A technician checks our diesel engine while it runs, and a 12 mm finger must not reach the pulley of its charging alternator from the right or from the front. Please design the guard for that corner.

Datum: the alternator's shaft, with x outward to the right, z up, and y forward from the engine's front face.

- Pulley and belt: radius 39, y 16 to 52; the shaft's nut ends at y 60.
- Engine bracket: a flat face at x 85, with two M8 threads at z -92, y -36 and -12.
- Back plate: closes the belt's room at y 0 to 2, out to x 81.
- Next guard: its side wall, x 85 to 87, begins at y 71 and ends at y 104, and below z -197 it runs under yours.
- Top plate: underside at z 66.
- Fan's guard: closes the front at y 125, out to x 115, with slots 11 mm wide.

All of these but the fan's guard move with the engine. It is warm there and it shakes. We need 1,000 guards a year.

Two sides of the pulley have to be closed, so the guard is one sheet with one bend: a side wall 118 mm long and a front wall that reaches 150 mm inward. Both are 256 mm high. The front wall passes the belt on the pulley by 24 mm and stays 6 mm clear of the shaft's nut.

The gaps are 3 mm to the next guard in front, 2 mm to it below, 5 mm to the top plate and 4 mm to the back plate, all well under 12 mm. From the front, the 11 mm slots of the fan's guard keep a 12 mm finger out. From the right, 125 − 104 = 21 mm is open between that guard and the next one, but the front wall's free edge lies 150 mm inward and a test finger is 80 mm long, so it ends 150 − 80 = 70 mm short of that edge and can't reach round it.

The side wall lies directly on the engine's bracket, so no separate foot is needed. Two M8 bolts, 24 mm apart, keep it from turning as the engine shakes.

I use 2 mm DC01, laser cut, bent on the brake and powder coated. The guard weighs 256 × 268 × 2 mm³ × 7.85 g/cm³, or about 1.1 kg.

CAD program (CadQuery, mm):

```python
"""Belt guard. The origin is its lower rear corner, outside: x 87, y -50, z -195 from the alternator's datum, with the same axes."""

import cadquery as cq

T, R = 2, 2  # sheet and inside bend radius
BELT_GUARD = (150, 118, 256)
CLEARANCE = {3: 3.4, 4: 4.5, 5: 5.5, 6: 6.6, 8: 9, 10: 11, 12: 13.5}
BELT_GUARD_BOLTS = [(y, 103) for y in (14, 38)]  # M8, as y, z

width, length, height = BELT_GUARD

guard = (
    cq.Workplane("XY")
    .moveTo(0, 0)
    .lineTo(0, length - R - T)
    .tangentArcPoint((-R - T, length), relative=False)
    .lineTo(-width, length)
    .lineTo(-width, length - T)
    .lineTo(-R - T, length - T)
    .tangentArcPoint((-T, length - R - T), relative=False)
    .lineTo(-T, 0)
    .close()
    .extrude(height)
)

bores = (
    cq.Workplane("YZ")
    .pushPoints(BELT_GUARD_BOLTS)
    .circle(CLEARANCE[8] / 2)
    .extrude(-T)
)

result = guard.cut(bores)
```
